This part joins the last motor and its reducer to the wrist housing of a robot, and must hold the two in line, since the motor's shaft carries the reducer's input gear. From the middle of the housing's front face: the housing has a 70 mm bore 3 mm deep and M4 threads on a 66 mm square; the motor sits inside it, with a 30 mm pilot and four M3 screws on a 46 mm circle; the reducer's seat must lie 13 mm in front, with a 48 mm pilot, eight M4 screws on a 71 mm circle and a 79 mm flange. Peak torque is 44 N m, with 300 N acting 40 mm ahead of the reducer's seat; a 4 mm gauge key must find a slot at the left edge, oily mist settles on it, and 1,000 a year are wanted.

Alignment decides this part. The 48 mm reducer seat and the 30 mm motor bore are both cut from the front in one holding, so they share one axis. But the motor bolts against the back face, and its 2.5 mm pilot is too short to hold it square, so that face must be milled parallel to the front within 0.02 mm across the motor's 40 mm. The end of its 25 mm shaft then leans by no more than 0.0125 mm.

It is milled from 6061-T6 plate, which is light at the end of the arm, and painted. The faces that housing, motor and reducer bear on, both bores, the spigot, the slot and the threads are masked: even 0.03 mm of paint would add 0.06 mm to the spigot's diameter, which has 0.04 mm of play. The body is 78 mm square and 13 mm thick. A 2.5 mm high spigot centres it in the housing's bore.

The four fixing screws sit at the corners, 46.7 mm from the axis, outside the reducer's 39.5 mm radius, so they can be reached with the reducer fitted. Reducer and motor screws go into blind threads from opposite faces.

The left edge has the slot for the gauge key, and that side also has two M4 threads.

CAD program (CadQuery, mm):

```python
"""Motor flange."""

import cadquery as cq

FLANGE_L = 117
PITCH = {3: 0.5, 4: 0.7}
TAP_DRILL = {3: 2.5, 4: 3.3}
CLEAR = {4: 4.5}
MARK_W, MARK_L = 4, 8  # zero slots: at an axis's zero, a gauge key enters the slots of both its links
RUN_OUT = 3  # pitches drilled beyond a blind thread
LEAD = 0.5  # lead-in of seats
PLAY = 0.04  # comes off every spigot


def tap(body, d, depth):
    """Tapped holes at the points on the stack, with the tap drill's run-out below the thread."""
    return body.cboreHole(TAP_DRILL[d], d, depth, depth + RUN_OUT * PITCH[d])


SERVO_40_PILOT, SERVO_40_CIRCLE = 30, 46
R6_PILOT, R6_CIRCLE, R6_OUT_TO = 48, 71, 24
TILT_FRONT = 64
MOTOR_FLANGE_SPIGOT = 70
TOOL_T = 16
MOTOR_FLANGE_W, MOTOR_FLANGE_R, MOTOR_FLANGE_LIP, MOTOR_FLANGE_T = 78, 6, 2.5, FLANGE_L - TOOL_T - R6_OUT_TO - TILT_FRONT
SEAT_DEPTH = 4

front = cq.Workplane("XY", origin=(0, 0, MOTOR_FLANGE_T))
back = cq.Workplane(cq.Plane(origin=(0, 0, -MOTOR_FLANGE_LIP), xDir=(1, 0, 0), normal=(0, 0, -1)))
side = cq.Workplane(cq.Plane(origin=(-MOTOR_FLANGE_W / 2, 0, MOTOR_FLANGE_T / 2), xDir=(0, 1, 0), normal=(-1, 0, 0)))

flange = (
    cq.Workplane("XY")
    .box(MOTOR_FLANGE_W, MOTOR_FLANGE_W, MOTOR_FLANGE_T, centered=(True, True, False))
    .edges("|Z")
    .fillet(MOTOR_FLANGE_R)
    .union(cq.Workplane("XY").circle((MOTOR_FLANGE_SPIGOT - PLAY) / 2).extrude(-MOTOR_FLANGE_LIP))
)

# reducer seat and motor pilot
seat_z = MOTOR_FLANGE_T - SEAT_DEPTH
bore = (
    cq.Workplane("XZ")
    .polyline([
        (0, MOTOR_FLANGE_T),
        (R6_PILOT / 2 + LEAD, MOTOR_FLANGE_T),
        (R6_PILOT / 2, MOTOR_FLANGE_T - LEAD),
        (R6_PILOT / 2, seat_z),
        (SERVO_40_PILOT / 2 + LEAD, seat_z),
        (SERVO_40_PILOT / 2, seat_z - LEAD),
        (SERVO_40_PILOT / 2, -MOTOR_FLANGE_LIP),
        (0, -MOTOR_FLANGE_LIP),
    ])
    .close()
    .revolve(360, (0, 0), (0, 1))
)
flange = flange.cut(bore)

# reducer screws
flange = tap(flange.copyWorkplane(front).polarArray(R6_CIRCLE / 2, 22.5, 360, 8), 4, 9)

# flange screws
flange = flange.copyWorkplane(front).rarray(66, 66, 2, 2).hole(CLEAR[4], MOTOR_FLANGE_T)

# zero slot
flange = flange.cut(front.pushPoints([(-MOTOR_FLANGE_W / 2, 0)]).slot2D(MARK_L, MARK_W).extrude(-8))

# motor screws
flange = tap(flange.copyWorkplane(back).polarArray(SERVO_40_CIRCLE / 2, 45, 360, 4), 3, 6)

# zero mark screws
flange = tap(flange.copyWorkplane(side).pushPoints([(-24, 0), (24, 0)]), 4, 7)

result = flange
```
